Design the water path for a coffee machine's heater. An aluminium slab, 150 x 117 mm, is die cast round it and kept at about 105 °C for coffee, and up to 135 °C for steam, by a 1,400 W plate. It must bring 4 ml/s of drinking water from 20 to about 92 °C, at up to 15 bar.

From the slab's centre: both ends come out on the +x side, finishing at x 92, y ±52.5. Each takes a braided silicone hose of 4.5 mm bore and 9 mm outside, pushed on by 13 mm. A clip 6 mm wide, closed to 8.3 mm, sits at x 81 to 87. Keep clear of the slab's 4 mm screws at x ±35, y ±30 and at x -69, y -30, and of its 4.5 mm holes at x ±69, y 0. We need 20,000 a year.

Drinking water, 15 bar and molten aluminium round the outside call for stainless steel 316. I use tube of 5 mm with a 1 mm wall. The 3 mm bore keeps the water at 4 / 7.07 = 0.57 m/s, fast enough to take up heat well.

Length does the rest. Eight passes, 15 mm apart, make about 1.1 m of tube, all in one plane so it can lie in the die's parting. I estimate that this reaches 92 °C; it has to be tested. The pitch puts the screws at y ±30 midway between two passes, with 3 mm of metal to each. The bends have a 7.5 mm radius, and an even number of passes brings both ends out on the same side.

The clip squeezes the hose's wall by about 22%. Two grooves under it, 1 mm wide and 0.3 mm deep, give the rubber something to grip and still leave 0.7 mm of tube wall.

The part in FreeCAD (millimetres):

```python
"""Water tube. Each clip squeezes its hose on the full diameter, and into two narrow grooves."""

import FreeCAD as App
import Part
from FreeCAD import Vector

TUBE_D = 5
TUBE_WALL = 1
TUBE_R = 7.5
TUBE_RUN = (-58, 50)
TUBE_END = 92
PASSES = 8
TUBE_NECK = 4.4
TUBE_GROOVES = [(82.2, 83.2), (84.8, 85.8)]
TUBE_HALF = (PASSES - 1) * TUBE_R
X_AXIS = Vector(1, 0, 0)


def serpentine(end):
    """Both ends lie at +x."""
    edges = []
    start = Vector(end, TUBE_HALF, 0)
    for i in range(PASSES - 1):
        x = TUBE_RUN[i % 2]
        y = TUBE_HALF - 2 * i * TUBE_R
        bulge = TUBE_R if i % 2 else -TUBE_R
        bend = Vector(x, y, 0)
        middle = Vector(x + bulge, y - TUBE_R, 0)
        bend_end = Vector(x, y - 2 * TUBE_R, 0)
        edges.append(Part.LineSegment(start, bend).toShape())
        edges.append(Part.Arc(bend, middle, bend_end).toShape())
        start = bend_end
    edges.append(Part.LineSegment(start, Vector(end, -TUBE_HALF, 0)).toShape())
    return Part.Wire(edges)


def sweep_circle(path, radius):
    circle = Part.makeCircle(radius, Vector(TUBE_END, TUBE_HALF, 0), X_AXIS)
    return path.makePipeShell([Part.Wire([circle])], True, False)


ends = [-TUBE_HALF, TUBE_HALF]
path = serpentine(TUBE_END)
tube = sweep_circle(path, TUBE_D / 2).cut(sweep_circle(path, TUBE_D / 2 - TUBE_WALL))
for x0, x1 in TUBE_GROOVES:
    for y in ends:
        base = Vector(x0, y, 0)
        groove = Part.makeCylinder((TUBE_D + 1) / 2, x1 - x0, base, X_AXIS).cut(
            Part.makeCylinder(TUBE_NECK / 2, x1 - x0, base, X_AXIS)
        )
        tube = tube.cut(groove)

result = tube
Part.show(result)
```
